Right half of the nose cover of a spraying helicopter. It keeps rain and spray off batteries and motor and lets cooling air through. Datum: mast axis, ground, middle plane.

- Meets a mirrored left half on the middle plane.
- Hangs on two rubber-bushed posts needing flat seats with 10 mm holes: 172 mm ahead, 262 up, 92 out; and 66 aft, 410 up, 83 out.
- Covers a battery sled reaching 510 mm ahead, and a 70 mm motor 164 mm ahead whose top is 461 up.
- Rotor controls rise through the roof: open at least 55 mm out, from 60 ahead to the rear.
- The frame, 47 mm out, goes down through the belly from 200 ahead to the rear. The second battery sits low in it, 185 to 261 up.
- A tank, up to 328 high, starts 178 ahead and comes within 110 mm of the middle from about 140 ahead, 100 at its closest; keep clear.
- Taken off at every battery change, forward.
- Sun, rain, crop chemicals. 200 a year.

A light, curved shell at 200 a year suits vacuum forming: one simple tool and no heavy mould. ASA stands sunlight without paint. The wall is 1.1 mm, and the double curvature gives it stiffness.

Splitting on the middle plane lets each half leave its tool sideways; a whole shell would close over the tool at belly and roof. The post seats and the side scoop are sunk with 45° walls, so they release the same way. Each seat is a flat 22 mm pad with its 10 mm hole.

The router then trims the rest. The lower rear is cut away along a line that rises over the tank. The roof opens 57 mm out from 64 mm ahead of the mast, and the belly is open too. The roof opening's front corners have only 8 mm radius, which leaves it 55.9 mm out at 60 ahead; 30 mm corners would narrow it to 42 there, 13 short of the 55 needed. Cooling air passes through five 10 × 35 mm slots in the scoop's floor, a long slit above them and a cut in the brow.

The cover shelters the front battery and the motor, but not the second battery: the belly is open there and the sides are cut away, so rain and spray reach it. That battery must have a sealed case and a sealed plug before the machine flies in rain or sprays.

The part in build123d (millimetres):

```python
"""Canopy right."""

import math
from functools import cache
from build123d import *

X = Vector(1, 0, 0)
Y = Vector(0, 1, 0)
CANOPY = [
    (-652, 299, 311, 6, 305, 5),
    (-649, 286, 324, 18, 307, 16),
    (-640, 272, 338, 32, 311, 28),
    (-620, 263, 350, 48, 320, 39),
    (-580, 258, 366, 68, 331, 49),
    (-525, 255, 387, 85, 337, 60),
    (-440, 250, 415, 101, 335, 76),
    (-360, 240, 440, 109, 332, 88),
    (-280, 224, 464, 113, 333, 96),
    (-210, 220, 481, 114, 335, 100),
    (-100, 220, 483, 112, 337, 102),
    (40, 220, 487, 106, 339, 100),
    (190, 220, 489, 96, 341, 92),
]
CANOPY_WALL = 1.1
CANOPY_TRIM = [(-154, 200), (-154, 282, 60), (-112, 354, 40), (-10, 374, 150), (174, 371, 8), (146, 500), (260, 500), (260, 200)]
CANOPY_POSTS = [(-172, 262, 92), (66, 410, 83)]  # x, z, y of the seat's inner face
MAST_OPENING, BELLY_OPENING = (-64, 57), (-215, 54)  # front x, half width
SCOOP = (-345, 289, 92, 50, 85)  # middle x and z, length, height, y of the floor's inner face
BROW_INTAKE = [(-542, 20, 40), (-520, 48, 3.5), (-513, 42, 3.5), (-533, 17, 30)]  # seen from above


def outline(points):
    """A sketch through corners (x, y) or (x, y, radius)."""
    with BuildSketch() as sketch:
        with BuildLine():
            Polyline(*[q[:2] for q in points], close=True)
        make_face()
        for q in points:
            if len(q) > 2:
                fillet(sketch.vertices().sort_by_distance((*q[:2], 0))[0], q[2])
    return sketch.sketch


def rect(x0, y0, x1, y1, r=0):
    return [(x, y, r) if r else (x, y) for x, y in ((x0, y0), (x1, y0), (x1, y1), (x0, y1))]


def both(half):
    """An outline from its half at y > 0."""
    return half + [(q[0], -q[1], *q[2:]) for q in reversed(half) if q[1]]


def slab(points, z0, z1, plane=Plane.XY, mode=Mode.ADD):
    extrude(plane.offset(z0) * outline(points), z1 - z0, dir=plane.z_dir, mode=mode)


def pocket(points, z0, z1, plane=Plane.XY):
    slab(points, z0, z1, plane, Mode.SUBTRACT)


def boss(start, way, d, length, mode=Mode.ADD):
    with Locations(Plane(origin=start, z_dir=way)):
        Cylinder(d / 2, length, align=(Align.CENTER, Align.CENTER, Align.MIN), mode=mode)


def recess(start, way, d, length):
    boss(start, way, d, length, Mode.SUBTRACT)


def smooth(rows, count):
    """count rows at even steps, on curves that pass through the given ones and never overshoot them."""
    steps = [math.hypot(b[0] - a[0], 2 * max(abs(v - u) for u, v in zip(a[1:], b[1:]))) for a, b in zip(rows, rows[1:])]
    rates = [[(v - u) / h for u, v in zip(a, b)] for a, b, h in zip(rows, rows[1:], steps)]
    slopes = [rates[0], *([2 * p * q / (p + q) if p * q > 0 else 0 for p, q in zip(a, b)] for a, b in zip(rates, rates[1:])), rates[-1]]
    out = []
    for i in range(count):
        s, k = i * sum(steps) / (count - 1), 0
        while k < len(steps) - 1 and s > steps[k]:
            s, k = s - steps[k], k + 1
        t, h = s / steps[k], steps[k]
        ends = zip(rows[k], rows[k + 1], slopes[k], slopes[k + 1])
        out.append([(1 + 2 * t) * (1 - t) ** 2 * a + t * (1 - t) ** 2 * h * p + t * t * (3 - 2 * t) * b + t * t * (t - 1) * h * q for a, b, p, q in ends])
    return out


def skin(rows, section, count, wall=0):
    """A smooth solid along x through rows (x, bottom, top, half width, ...); with a wall, the room inside it."""
    rows, wires = smooth(rows, count), []
    for k, row in enumerate(rows):
        a, b = rows[max(k - 1, 0)], rows[min(k + 1, count - 1)]
        flare = math.atan2((b[2] - a[2] - b[1] + a[1]) / 4 + (b[3] - a[3]) / 2, b[0] - a[0])
        wires.append(section(row[0] + wall * math.sin(flare), *row[1:], wall * math.cos(flare)))
    return Solid.make_loft(wires)


SIDE_VIEW = Plane.XZ  # sketches in x and z; its offsets count toward -y
CANOPY_SEAM = 0.15  # the bond line between the halves
CANOPY_SKIRT = 2.5  # the forming tool runs on so far past the middle seam


def canopy_section(x, keel, top, half, shoulder, cabin, inset):
    """The right half: a round chin up to the shoulder, a narrower cabin above it."""
    chin, rise = shoulder - keel, top - shoulder
    line = [(0, keel), (0.33 * half, keel + 0.03 * chin), (0.66 * half, keel + 0.11 * chin), (0.92 * half, keel + 0.35 * chin), (half, keel + 0.68 * chin)]
    line += [(0.78 * half + 0.22 * cabin, shoulder - 0.05 * chin), (cabin, shoulder + 0.16 * rise), (0.92 * cabin, shoulder + 0.45 * rise)]
    line += [(0.82 * cabin, shoulder + 0.73 * rise), (0.63 * cabin, shoulder + 0.92 * rise), (0.32 * cabin, top - 0.02 * rise), (0, top)]
    points = [Vector(x, y, z) for y, z in line]
    if inset:
        inner = [q + X.cross(b - a).normalized() * inset for a, q, b in zip(points, points[1:], points[2:])]
        points = [Vector(x, -CANOPY_SKIRT, keel + inset - 0.1), *inner, Vector(x, -CANOPY_SKIRT, top - inset + 0.1)]
    return Wire([Edge.make_spline(points, parameters=list(range(len(points)))), Edge.make_line(points[-1], points[0])])


def canopy_dents(inset):
    """The air scoop and the grommets' seats; inset is 0 for the outer face and the wall for the inner."""
    x, z, length, height, floor = SCOOP
    dents = [(x, z, floor, length, height, 12)] + [(x, z, y, 22, 22, 10.5) for x, z, y in CANOPY_POSTS]
    grow, deep = inset * math.tan(math.radians(22.5)), 28
    ring = lambda x, z, y, w, h, r, more: (SIDE_VIEW.offset(-y) * outline(rect(x - w / 2 - more, z - h / 2 - more, x + w / 2 + more, z + h / 2 + more, r + more))).wire()
    return [Solid.make_loft([ring(x, z, y + CANOPY_WALL - inset + out, w, h, r, grow + out) for out in (0, deep)], True) for x, z, y, w, h, r in dents]


@cache
def canopy_form(inset=0):
    with BuildPart() as p:
        add(skin(CANOPY, canopy_section, 40, inset))
        add(canopy_dents(inset), mode=Mode.SUBTRACT)
        fillet(p.faces().sort_by(SortBy.AREA)[-1].inner_wires().edges(), 4.5 - inset)
    return p.part


CANOPY_VENTS = [rect(SCOOP[0] + k * 18 - 5, SCOOP[1] - 15, SCOOP[0] + k * 18 + 5, SCOOP[1] + 20, 4.9) for k in range(-2, 3)]
CANOPY_VENTS += [[(-335, 389, 2.7), (-172, 397, 2.7), (-172, 403, 2.7), (-335, 395, 2.7)]]
MAST_OPENING_LINE = rect(MAST_OPENING[0], -MAST_OPENING[1], 300, MAST_OPENING[1], 8)  # rounder corners would crowd the rotor's controls
BELLY_OPENING_LINE = rect(BELLY_OPENING[0], -BELLY_OPENING[1], 300, BELLY_OPENING[1], 12)


@cache
def make_canopy_right():
    with BuildPart() as p:
        add(canopy_form())
        add(canopy_form(CANOPY_WALL), mode=Mode.SUBTRACT)
        for line in (CANOPY_TRIM, *CANOPY_VENTS):
            pocket(line, -150, 10, SIDE_VIEW)
        pocket(MAST_OPENING_LINE, 440, 520)
        pocket(both(BROW_INTAKE), 360, 420)
        pocket(BELLY_OPENING_LINE, 200, 250)
        pocket(rect(-700, 200, 200, 500), -CANOPY_SEAM / 2, 5, SIDE_VIEW)
        for x, z, y in CANOPY_POSTS:
            recess((x, y - 2, z), Y, 10, 6)
    return p.part


result = make_canopy_right()
```
